- Job: one of two side members that carry a rocking two-roller bogie at the tip of a pallet stacker's support arm.
- Datum: bogie pin axis, 50 mm above the floor, and the arm's centreline.
- Arm: 60 mm high, underside 22 above the floor. It ends 105 behind the pin. Its last 43 mm are 100 wide, and behind that it is 120 wide.
- Pin: 20 mm diameter, slid in and out sideways.
- Bogie: its side plates reach 76 each way from the pin, with outer faces 49.5 from the centreline. They are only pressed on their axles and must not be able to work off.
- A rocking stop, 8 thick and 60 each way from the pin, hangs inside this part at 82 above the floor.
- The fork comes down over everything: 89 above the floor inside, 66.5 each side of the centreline.
- Load: 5.5 kN upward at the pin.
- 1,200 a year, for indoor concrete floors.

The load bends this part like a short cantilever from the arm's end. A 10 mm plate as high as the arm gives 5.5 kN x 105 mm / 6,000 mm³ = 96 MPa, which suits S355. Laser cutting makes the outline without tooling.

The plate lies on the arm's narrowed end, so its outer face is flush with the 120 mm arm and 6.5 clear of the fork. It overlaps the arm by 40 mm. The 3 mm left to the arm's shoulder is filled by the weld.

The front end runs 118 past the pin. The plate therefore covers the whole bogie side plate, and with a gap of 0.5 mm it keeps that plate on its axles. The front end narrows at top and bottom, with rounded corners.

The 20 mm hole is reamed after welding, because heat would pull two finished holes out of line and the pin has to slide through both.

CAD program (CadQuery, mm):

```python
"""Arm cheek. x points to the front end, and x = 0 lies 720 behind the pin; y = 0 is the middle of the plate, 55 from the arm's centreline; z = 0 is the floor."""

import cadquery as cq

ARM_H = 60
ARM_Z = 22
ARM_END = 615
FLOOR_Z = ARM_Z + ARM_H
CHEEK_T, CHEEK_FROM, CHEEK_TO = 10, 575, 838
BOGIE_X = 720
BOGIE_Z = 50
BOGIE_PIN = 20
CHEEK_TOP = 82


def make_arm_cheek():
    cheek = (
        cq.Workplane("XZ")
        .polyline([
            (CHEEK_FROM, ARM_Z + 6),
            (ARM_END, ARM_Z),
            (CHEEK_TO - 18, ARM_Z),
            (CHEEK_TO, 34),
            (CHEEK_TO, 62),
            (CHEEK_TO - 30, CHEEK_TOP),
            (CHEEK_FROM + 14, CHEEK_TOP),
            (CHEEK_FROM, FLOOR_Z - 4),
        ])
        .close()
        .moveTo(BOGIE_X, BOGIE_Z)
        .circle(BOGIE_PIN / 2)
        .extrude(CHEEK_T / 2, both=True)
    )
    cheek = cheek.edges("|Y").edges(">X").fillet(8)
    return cheek.edges("|Y").edges(">Z").edges(">X").fillet(20)


result = make_arm_cheek()
```
